Engine vibration upsets a drone's flight controller. This part carries the controller and its companions on soft mounts.

Datum: centre of the four mounts, x along the aircraft, y across.

- Mounts: silicone gel, 15 mm high, 1.5 N/mm each, at (±55, ±118), with M4 threads opening upward.
- Power board: 116 × 124 mm, 43 g, centred at (0, 66), on M3 studs at ±53 and ±38 mm from its centre. The studs are 6 mm long.
- Controller: 86 × 56 mm, 120 g, at (0, −34), taped down.
- Radio: 72 × 50 mm, 90 g, at (0, −98), taped down.
- The engines turn at about 76 Hz in a hover. Keep the mounted frequency below 20 Hz.
- 50 a year.

Frequency decides this part: the mounts are fixed, so the mass on them must be right, and the plate must not flex.

A flat 136 × 264 mm plate of 3 mm 5052 weighs 0.25 kg. With the units and studs it comes to 0.51 kg on 6 N/mm: √(6,000 / 0.51) / 2π = 17 Hz. That is less than a quarter of the engines' 76 Hz.

The blank is laser-cut, with 10 mm corners and four 4.5 mm holes for the mounts' screws. Four M3 threads go straight through the plate for the board's studs, which end 3 mm below it, inside the mounts' 15 mm height. A 54 × 90 mm window under the board saves about 38 g, where nothing needs a floor.

The model, in build123d:

```python
"""Avionics tray."""

from typing import NamedTuple
from build123d import *

PITCH = {3: 0.5, 4: 0.7, 5: 0.8, 6: 1.0, 8: 1.25, 10: 1.5}  # ISO metric coarse
CLEAR = {3: 3.4, 4: 4.5, 5: 5.5, 6: 6.6, 8: 9.0}
DAMPER_XS = (215, 325)
DAMPER_Y = 118
AVIONICS = (136, 264)
AVIONICS_X = 270
AVIONICS_T = 3
BOARD_Y = 66
BOARD_HOLES = (106, 76)
Z = Vector(0, 0, 1)
BOTH = (1, -1)
STAND = (Align.CENTER, Align.CENTER, Align.MIN)


def corners(x, y):
    return [(x, y), (-x, y), (-x, -y), (x, -y)]


def facing(at, way, x=None):
    """The place at a point whose z axis looks that way."""
    return Plane(origin=Vector(at), z_dir=Vector(way), x_dir=x).location


class Bore(NamedTuple):
    """A drilled hole; with "tap" it is threaded to tap_depth, with "ream" reamed."""

    at: tuple
    along: Vector
    d: float
    depth: float
    tap: float = 0
    tap_depth: float = 0
    ream: bool = False
    blind: bool = False


def tapped_through(at, along, m, depth, pitch=None):
    return Bore(at, along, round(m - (pitch or PITCH[m]), 1), depth, m, depth)


def drill(bores):
    """Takes the holes out of the piece that is being built."""
    sizes = {}
    for b in bores:
        for size in {(b.d, b.depth), (b.tap, b.tap_depth)} if b.tap_depth < b.depth else {(b.tap, b.tap_depth)}:
            sizes.setdefault(size, []).append(facing(b.at, b.along))
    for (d, depth), places in sorted(sizes.items()):
        if d:
            with Locations(*places):
                Cylinder(d / 2, depth, align=STAND, mode=Mode.SUBTRACT)


def plate(outline, t, bores=()):
    with BuildPart() as part:
        extrude(outline, amount=t, dir=Z)
        drill(bores)
    return part.part


DAMPERS = [(x, s * DAMPER_Y) for x in DAMPER_XS for s in BOTH]
BOARD_POSTS = [(x, BOARD_Y + y) for x, y in corners(BOARD_HOLES[0] / 2, BOARD_HOLES[1] / 2)]
AVIONICS_BORES = [tapped_through((x, y, AVIONICS_T), -Z, 3, AVIONICS_T) for x, y in BOARD_POSTS]

with BuildSketch() as outline:
    RectangleRounded(*AVIONICS, 10)
    with Locations((0, BOARD_Y)):
        RectangleRounded(54, 90, 10, mode=Mode.SUBTRACT)
    with Locations(*[(x - AVIONICS_X, y) for x, y in DAMPERS]):
        Circle(CLEAR[4] / 2, mode=Mode.SUBTRACT)

result = plate(outline.sketch, AVIONICS_T, AVIONICS_BORES)
```
